- Hinge pin between the handle and the squeezed lever of garden shears.
- Datum: the outer face of one handle wall. The handle is a channel 26 mm wide outside, with 2 mm walls.
- Holes: 7.3 mm in the datum wall, 5.1 mm in the far one.
- The lever, 21 mm wide with 2 mm walls and 7.3 mm holes, sits between them and must swing 29.5° freely for good.
- A return spring with a 10.6 mm bore rests round the pin, inside the lever.
- The drive pulls off centre: up to 1 kN on the lever wall next to the far side.
- It goes in from the datum side and is never taken out.
- Coated steel neighbours, damp use, 100,000 a year.

A plain rivet through both walls would squeeze the channel onto the lever as it is closed. So this one is shouldered. The 7 mm body is 24 mm long and seats against the inside of the far wall. Only a 4.8 mm end goes through that wall and is rolled over to 7.4 mm outside it. The closing force clamps 2 mm of sheet, and the lever stays free.

The end has a 3.2 mm hollow, so it rolls outward with little force. A 10 mm head closes the datum side.

Both diameters have 0.3 mm of play in their holes, which the handle's and lever's coating partly takes up. The weakest section is the 4.8 mm end at the shoulder, 1 mm from the handle wall's middle. There 1 kN bends it to 1,000 × 1/10.9 = 92 MPa.

Soft C10C heads and rolls without cracking; zinc plating guards it.

CAD program (CadQuery, mm):

```python
"""Handle rivet. The head bears on z = 0; the rolled end clamps only one wall, against the shoulder, so the lever stays free."""

import cadquery as cq

SHEET = 2  # the handle's walls
HANDLE_WIDTH = 26
RIVET_END_D, RIVET_BORE, RIVET_ROLL_D, RIVET_ROLL_H = 4.8, 3.2, 7.4, 1.2
RIVET_D = 7
RIVET_HEAD_D = 10
RIVET_HEAD_H = 2
RIVET_HOLLOW = 1

shoulder, floor = HANDLE_WIDTH - SHEET, HANDLE_WIDTH - RIVET_HOLLOW
top = HANDLE_WIDTH + RIVET_ROLL_H

result = (
    cq.Workplane("XZ")
    # head
    .moveTo(0, -RIVET_HEAD_H)
    .lineTo(RIVET_HEAD_D / 2 - 1.2, -RIVET_HEAD_H)
    .tangentArcPoint((1.2, 1.2))
    .lineTo(RIVET_HEAD_D / 2, 0)
    .lineTo(RIVET_D / 2, 0)
    # shank and shoulder
    .lineTo(RIVET_D / 2, shoulder - 0.4)
    .tangentArcPoint((-0.4, 0.4))
    .lineTo(RIVET_END_D / 2, shoulder)
    .lineTo(RIVET_END_D / 2, HANDLE_WIDTH)
    # rolled end
    .lineTo(RIVET_ROLL_D / 2, HANDLE_WIDTH)
    .lineTo(RIVET_ROLL_D / 2, top - 0.8)
    .tangentArcPoint((-0.8, 0.8))
    .lineTo(RIVET_BORE / 2 + 1.1, top)
    .tangentArcPoint((-1.1, -1.1))
    # bore
    .lineTo(RIVET_BORE / 2, floor)
    .lineTo(0, floor - RIVET_BORE / 4)
    .close()
    .revolve(360, (0, 0, 0), (0, 1, 0))
)
```
